Hold a flooded outer-rotor motor in the middle of a propeller duct. Measure from the duct's outlet on its axis, in millimetres upstream.
- Duct: three pockets, 5.8 wide, floors at radius 34.4, centred at 35.5, 120° apart; 2.2 mm screws enter radially. The motor's lead passes the wall in a slot 4.4 wide, centred at 37.5, 12° from the first pocket, counter-clockwise as seen from the outlet. Pockets and slot are open upstream.
- Stator: 22 across, bore 10, upstream face at 33. Its 6 mm wide lead tab reaches on to 39.8, 7.8 to 11 off the axis, 12° from the first pocket. The 4 mm lead leaves there at 37.5.
- Bushes for a 4 mm shaft: seats 5.5 H7, flange faces at 14.9 and 52.4.
- Propeller hub: 31.4 across, ending at 32.3, turning.
- Nose cone: 30.7 across, joint at 53, two screws 11 off the axis, square to the first pocket.

The motor reacts 0.15 N m and the propeller pushes 20 N either way. Everything runs wet, in fresh or salt water. Yearly need: 24,000.

Bush seats must stay in line and to size under water, so the material is PBT-GF30, which does not swell there. One moulding holds bushes, stator and struts together.

A tube 10 mm outside carries the stator, with a bush in each end. Its bore is cored smaller, and only the two seats are reamed, 4.5 mm deep. A 2 mm web joins the tube to the pod's wall. The web's face backs the stator and stays 0.7 mm from the turning hub.

The struts are deep along the flow and thin across it: 11 x 3 mm at the pod. A third of the thrust, 6.7 N at a 19 mm lever, gives under 4 MPa there. They swell to round ends for the screws. One strut is wider and has a 4.2 mm trough, where the lead lies clear of the propeller. It must be bonded in, as the trough is open on that side. The trough and the tab's window open toward the stator, so the piece draws along its axis. The parting steps up along the struts, and the radial holes are drilled later.

CAD program (build123d, mm):

```python
"""Motor carrier. z = 0 is the duct's outlet, upstream is -z, and x points to the first pocket."""

from math import radians, tan
from build123d import *

DRAFT = 1
SMALL_PILOT = 1.7
INLET_R = 33.7
STRUTS = 3
STRUT_SCREW_Z = -35.5
STRUT_TIP = 34.4
STRUT_TIP_D = 5.6
STRUT_PILOT = 6.3
STRUT = [(13.8, -43, 11, 3), (24, -37.5, 8, 3), (29, -35.5, 5.8, 4.8)]  # radius, z, chord, thickness
POD_R = 15.5
POD_END_R = 15.35
POD_WALL = 1.6
NOSE_BASE = -53
WEB_TOP, WEB_T, TUBE_D, TUBE_TOP, TUBE_BOTTOM = -33, 2, 10, -14.9, -52.4
NOSE_SCREW_R = 11
LEAD_D, LEAD_ANGLE, LEAD_Z, LEAD_TAB = 4, 12, -37.5, 6  # three cores of 0.5 mm2
LEAD_STRUT, TROUGH_W = [(12, -0.9, 9.5), (24, -1.5, 5.6), (34, -2.3, 5.2)], 7.4  # the wide strut that the lead lies in: radius, its other edge, depth
BUSH_D = 5.5
BUSH_SEAT = 4.5
SIDES = (1, -1)
FLIP = Rot(180, 0, 0)
THIRDS = [360 / STRUTS * k for k in range(STRUTS)]


def turned(*corners):
    """A solid of revolution about z from (radius, z) corners."""
    with BuildPart() as part:
        with BuildSketch(Plane.XZ):
            with BuildLine():
                Polyline(*corners, close=True)
            make_face()
        revolve(axis=Axis.Z)
    return part.part


def peg(d, z0, z1, x=0, y=0, draft=0):
    """An upright round feature, d across at z0, that widens toward z1 by the draft."""
    plane, h = Plane((x, y, z0), z_dir=(0, 0, z1 - z0)), abs(z1 - z0)
    return Solid.make_cone(d / 2, d / 2 + h * tan(radians(draft)), h, plane) if draft else Solid.make_cylinder(d / 2, h, plane)


def pilot(d, mouth, end, x=0, y=0):
    """A cored hole for a tapping screw, d across at its middle."""
    return peg(d - abs(end - mouth) * tan(radians(0.6)), end, mouth, x, y, 0.6)


def rib(xs, ys, z0, z1, draft=0.6):
    """An upright wall of that plan at z0, that thickens toward z1 by the draft."""
    g = abs(z1 - z0) * tan(radians(draft))
    plans = [[(min(xs) - e, min(ys) - e, z), (max(xs) + e, min(ys) - e, z), (max(xs) + e, max(ys) + e, z), (min(xs) - e, max(ys) + e, z)] for e, z in ((0, z0), (g, z1))]
    return Solid.make_loft([Wire.make_polygon(p) for p in plans], ruled=True)


def oval(plane, a, b, halves=False):
    return Wire([Edge.make_ellipse(a, b, plane, *ends) for ends in (((0, 180), (180, 360)) if halves else ((360, 360),))])


RADIAL = [Rot(0, 0, a) * Pos(0, 0, STRUT_SCREW_Z) * Rot(0, 90, 0) for a in THIRDS]  # z points out along each strut
NOSE_SCREWS = [(0, s * NOSE_SCREW_R) for s in SIDES]
TUBE_ENDS = [Pos(0, 0, TUBE_TOP), Pos(0, 0, TUBE_BOTTOM) * FLIP]


def carrier_pockets(grow=0):
    """The cores over the nose cone's screws, the window for the stator's tab, and the trough for the lead."""
    r = LEAD_D / 2 + 0.1
    trough = Rot(0, 90, 0) * peg(2 * r, 10, STRUT_TIP + 1, -LEAD_Z) + rib((10, STRUT_TIP + 1), (-r, r), LEAD_Z, WEB_TOP + 1, DRAFT)
    window = rib((7.5, 11.3), (-LEAD_TAB / 2 - 0.2, LEAD_TAB / 2 + 0.2), LEAD_Z - r - 0.4, WEB_TOP + 1)
    return [*(peg(2.8 + 2 * grow, NOSE_BASE + 8, WEB_TOP, x, y, 0.7) for x, y in NOSE_SCREWS), Rot(0, 0, LEAD_ANGLE) * (trough + window)]


def lead_strut_plan():
    """Radius, its two edges and its depth."""
    return [(x, edge, x * tan(radians(LEAD_ANGLE)) + TROUGH_W / 2, depth) for x, edge, depth in LEAD_STRUT]


def lead_strut():
    """It turns its rounded back to the inflow, and holds the lead 3 from the propeller's hub."""
    with BuildPart() as strut:
        for x, left, right, depth in lead_strut_plan():
            with BuildSketch(Plane.YZ.offset(x)) as section:
                Polygon((left, STRUT_SCREW_Z), (left + 0.6, STRUT_SCREW_Z - depth), (right - 0.6, STRUT_SCREW_Z - depth), (right, STRUT_SCREW_Z), align=None)
                fillet(section.vertices().group_by(Axis.Y)[0], 2.4)
        loft(ruled=True)
        add(turned((POD_R - 1, 0), (POD_R - 1, NOSE_BASE), (INLET_R - 0.8, NOSE_BASE), (INLET_R - 0.4, STRUT_SCREW_Z), (INLET_R - 0.4, 0)), mode=Mode.INTERSECT)
    return strut.part


def carrier_moulding():
    waist, inner, web, cored = STRUT[0][1], POD_END_R - POD_WALL, WEB_TOP - WEB_T, BUSH_D / 2 - 0.25
    sections = [*STRUT, (STRUT_TIP, STRUT_SCREW_Z, STRUT_TIP_D + 0.05, STRUT_TIP_D)]
    strut, screw_boss = (Solid.make_loft([oval(Plane((r, 0, z), x_dir=(0, 0, 1), z_dir=(1, 0, 0)), c / 2, t / 2) for r, z, c, t in rows], ruled=True)
                         for rows in (sections, [(STRUT[1][0], STRUT_SCREW_Z, 2.2, 2), *sections[2:]]))
    with BuildPart() as carrier:
        add(turned((inner, NOSE_BASE), (POD_END_R, NOSE_BASE), (POD_R, waist), (POD_END_R, WEB_TOP), (TUBE_D / 2 - 0.02, WEB_TOP), (TUBE_D / 2 - 0.22, TUBE_TOP - 0.5), (TUBE_D / 2 - 0.5, TUBE_TOP),
                   (cored, TUBE_TOP), (cored - 0.2, WEB_TOP), (cored, TUBE_BOTTOM),
                   (TUBE_D / 2 - 0.4, TUBE_BOTTOM), (TUBE_D / 2 - 0.2, web), (inner - 0.25, web)))
        add([lead_strut(), screw_boss, *(Rot(0, 0, a) * strut for a in THIRDS[1:])])
        add([peg(5, NOSE_BASE, WEB_TOP - 1, x, y, 0.7) for x, y in NOSE_SCREWS])
        add([rib((-2.2, 2.2), (s * NOSE_SCREW_R, s * (inner + 0.5)), NOSE_BASE, WEB_TOP - 1, 0.7) for s in SIDES])
        add([pilot(SMALL_PILOT, NOSE_BASE, NOSE_BASE + 8, x, y) for x, y in NOSE_SCREWS], mode=Mode.SUBTRACT)
        add(carrier_pockets(), mode=Mode.SUBTRACT)
    return carrier.part


def drilled(d, depth):
    """A blind hole down from z = 0, with the drill's point."""
    return turned((0, 0), (d / 2, 0), (d / 2, -depth), (0, -depth - d / 2 / tan(radians(59))))


with BuildPart() as carrier:
    add(carrier_moulding())
    add([arm * Pos(0, 0, STRUT_TIP) * drilled(SMALL_PILOT, STRUT_PILOT) for arm in RADIAL], mode=Mode.SUBTRACT)
    add([end * drilled(BUSH_D, BUSH_SEAT) for end in TUBE_ENDS], mode=Mode.SUBTRACT)  # reamed H7

result = carrier.part
```
